Meat leaves a size 12 grinder through this plate as medium mince, in strands of 5 to 7 mm, cut by a 62 mm knife that turns on its rear face. The plate is 69.9 mm across with a 9.9 mm bore, in which a 9.8 mm stud turns at 168 rpm; the stud reaches 10 mm past the rear face. The recess round the plate is 70.1 mm wide and ends 6 mm in front of the rear face, and the plate must stand proud of it so that a ring, bearing outside 63 mm diameter, can clamp it. A 5 mm radial pin, centred 2 mm in front of the rear face with its tip 32.5 mm from the axis, stops it turning against 35 N m, or 75 N m at a stall. Hot washing and regrinding follow; 3,000 a year.

Forty-eight holes of 6 mm sit in three rings of 10, 16 and 22, which gives 1,357 mm² of open area. The webs within each ring are 1.7 to 1.8 mm, and the rings are 7.5 mm apart. The outermost holes end at 30.5 mm radius, inside the knife's 31 mm sweep and the ring's clamping face.

A thickness of 8 mm leaves the plate 2 mm proud of its recess, and it can lose some of that to regrinding before the ring stops clamping. The stud still runs through the full bore.

The pin would see 35 N m / 34 mm = 1 kN, or 2.2 kN at a stall. A notch 5.5 mm wide takes it and runs through the whole thickness, so the plate slides on from the front. It lies between two holes of the outer ring, where 1.6 mm of web remains.

The steel is stainless 420, drilled soft, then hardened and ground on both faces.

CAD program (OpenSCAD, mm):

```openscad
// Cutting plate.

$fn = 96;

PLATE_D = 69.9;
PLATE_BORE = 9.9;
PLATE_T = 8;
PLATE_HOLE = 6;
PLATE_RINGS = [[12.5, 10], [20, 16], [27.5, 22]];  // radius and count
NOTCH_W = 5.5;
NOTCH_R = 33.4;

module plate_holes() {
    for (ring = PLATE_RINGS, k = [0 : ring[1] - 1])
        rotate(90 + (k + 0.5) * 360 / ring[1])
            translate([ring[0], 0])
                circle(d = PLATE_HOLE);
}

module notch() {
    hull()
        for (y = [NOTCH_R, NOTCH_R + 2 * NOTCH_W])
            translate([0, y])
                circle(d = NOTCH_W);
}

linear_extrude(PLATE_T)
    difference() {
        circle(d = PLATE_D, $fn = 192);
        circle(d = PLATE_BORE);
        plate_holes();
        notch();
    }
```
